Two carbon tubes meet at an upright pivot under a handle. One ends in a fork with bearings. Please design the end piece of the other, which turns between the fork's ears.

Take the pivot's axis and the middle of the fork's height as zero.

- A 5.99 mm pin passes through. It clamps your part between two bearing inner rings, 8.7 mm in diameter, whose faces are 13.6 mm apart.
- The outer rings are 17 mm in diameter and level with the inner ones. They stay with the fork and must not be touched.
- The ears are 15.2 mm apart. The fork's floor lies 9 mm from the pivot.
- Your tube is 14 mm outside and 12 inside. Its axis runs 7 mm beside the pivot, and it starts 14 mm ahead of it.
- A leaning hand puts 100 N down on the pivot, half of it through this part.

One a year.

Only the inner rings may be clamped, so an 8 mm boss stands between them, 13.6 mm long with a 6 mm bore. Round it both faces are recessed by 1 mm over an 18 mm circle. That leaves 0.8 mm to the turning outer rings.

The rest is 14 mm high, as much as the tube, and has 0.6 mm to each ear. The end round the pivot has a radius of 6.5 mm and clears the fork's floor by 2.5 mm.

The body steps 7 mm sideways to the tube. A 4.5 mm fillet eases the inside corner of that crank. A spigot of 11.8 x 22 mm is bonded into the tube, with 0.1 mm of glue all round and two grooves that store more.

One piece a year is milled from 6061-T6 bar, with the spigot turned.

The model, in build123d:

```python
"""Handle eye. The outline can also carry a heel, which meets a stop at other pivots; the handle's pivot never opens far, and needs none."""

import math
from build123d import *

END_CHAMFER = 0.5
PROXIMAL = 153
TUBE_D = 14
CRANK = 7  # the pivot lies this far beside the tube's axis, so that the two tubes fold close together
SPIGOT_D, SPIGOT_L = 11.8, 22
GLUE_GROOVES, GLUE_GROOVE_W, GLUE_GROOVE_D = (6, 14), 1.5, 11
FITTING_L = 14  # from the pivot to the tube's end
FITTING_HEEL = 9
EYE_R, EYE_H, EYE_BOSS_D, EYE_FILLET = 6.5, 14, 8, 4.5
FORK_W = 16
FORK_H = 25
ELBOW_OPEN = 160
ELBOW_PAD_L = 11
ELBOW_PAD_W = 7
HEEL_RELIEF = 3
ELBOW_PAD_LEVER = CRANK + (FORK_W - ELBOW_PAD_W) / 2
PIVOT_BEARING = (6, 17, 6, 8.7, 19, 1.2)  # F606: bore, outside, width, inner ring, flange and its thickness
FLANGE_FLOAT = 0.3  # each flange stays this far off its seat, so that no scatter of the stack pulls through the balls
PIVOT_H = FORK_H + 2 * FLANGE_FLOAT
EYE_BOSS_H = PIVOT_H - 2 * PIVOT_BEARING[2]  # between the inner rings; the pin is screwed up while the bearings' compound is wet, with feelers between eye and ears
EYE_RECESS_D, EYE_RECESS = PIVOT_BEARING[1] + 1, 1  # clears the outer rings
LEAD_IN = 0.3
SIDES = (-1, 1)  # lower and upper face; in the outline, toe and heel
X, Y, Z = Vector(1, 0, 0), Vector(0, 1, 0), Vector(0, 0, 1)


def polar(r, angle, z=0):
    return Vector(r * math.cos(math.radians(angle)), r * math.sin(math.radians(angle)), z)


def heading(a, b):
    return math.degrees(math.atan2(b.Y - a.Y, b.X - a.X))


def seat(at, out, along=None):
    return Plane(origin=at, x_dir=along, z_dir=out).location


def half_section(*points):
    """The outline (radius, height) of a turned piece."""
    with BuildSketch(Plane.XZ) as section:
        with BuildLine():
            Polyline(*points, close=True)
        make_face()
    return section.sketch


def round_edges(part, radius, z):
    return [e for e in part.edges().filter_by(GeomType.CIRCLE) if abs(e.radius - radius) < 0.01 and abs(e.arc_center.Z - z) < 0.01]


def spigot(x, y):
    """Bonded into the tube; the grooves store glue."""
    r = SPIGOT_D / 2
    grooves = [p for at in GLUE_GROOVES for p in ((r, at), (GLUE_GROOVE_D / 2, at), (GLUE_GROOVE_D / 2, at + GLUE_GROOVE_W), (r, at + GLUE_GROOVE_W))]
    with BuildPart(mode=Mode.PRIVATE) as plug:
        revolve(half_section((0, 0), (r, 0), *grooves, (r, SPIGOT_L - END_CHAMFER), (r - END_CHAMFER, SPIGOT_L), (0, SPIGOT_L)), Axis.Z)
    return seat((x, y, 0), X, Y) * plug.part


def touch_point(r, corner, hand):
    """Where a line from the corner touches the circle round the pivot."""
    return polar(r, heading(Vector(), Vector(corner)) + hand * math.degrees(math.acos(r / Vector(corner).length)))


def eye_outline(heeled):
    inner, outer = -CRANK + TUBE_D / 2, -CRANK - TUBE_D / 2
    facing = ELBOW_OPEN - math.degrees(math.asin(CRANK / PROXIMAL))
    toe, heel = (polar(FITTING_HEEL - ELBOW_PAD_L, facing) + polar(ELBOW_PAD_LEVER + e * ELBOW_PAD_W / 2, facing + 90) for e in SIDES)
    back = (toe, heel, (0, outer)) if heeled else (touch_point(EYE_R, (FITTING_HEEL, outer), -1), (FITTING_HEEL, outer))
    with BuildSketch() as outline:
        Circle(EYE_R)
        Polygon((0, inner), *back, (FITTING_L, outer), (FITTING_L, inner), align=None)
        fillet(outline.vertices().sort_by_distance((EYE_R, inner, 0))[0], EYE_FILLET)
        if heeled:
            with Locations(toe + polar(HEEL_RELIEF, facing)):
                Circle(HEEL_RELIEF, mode=Mode.SUBTRACT)
    return outline.sketch


heeled = False

outline = eye_outline(heeled)
with BuildPart() as eye:
    extrude(outline, amount=EYE_H / 2, both=True)
    with Locations(*[seat(Z * (e * EYE_H / 2), Z * e) for e in SIDES]):
        Hole(EYE_RECESS_D / 2, EYE_RECESS)
    Cylinder(EYE_BOSS_D / 2, EYE_BOSS_H)  # bears on the inner rings
    add(spigot(FITTING_L, -CRANK))
    Hole(PIVOT_BEARING[0] / 2)
    chamfer([e for z in SIDES for e in round_edges(eye, PIVOT_BEARING[0] / 2, z * EYE_BOSS_H / 2)], LEAD_IN)

result = eye.part
```
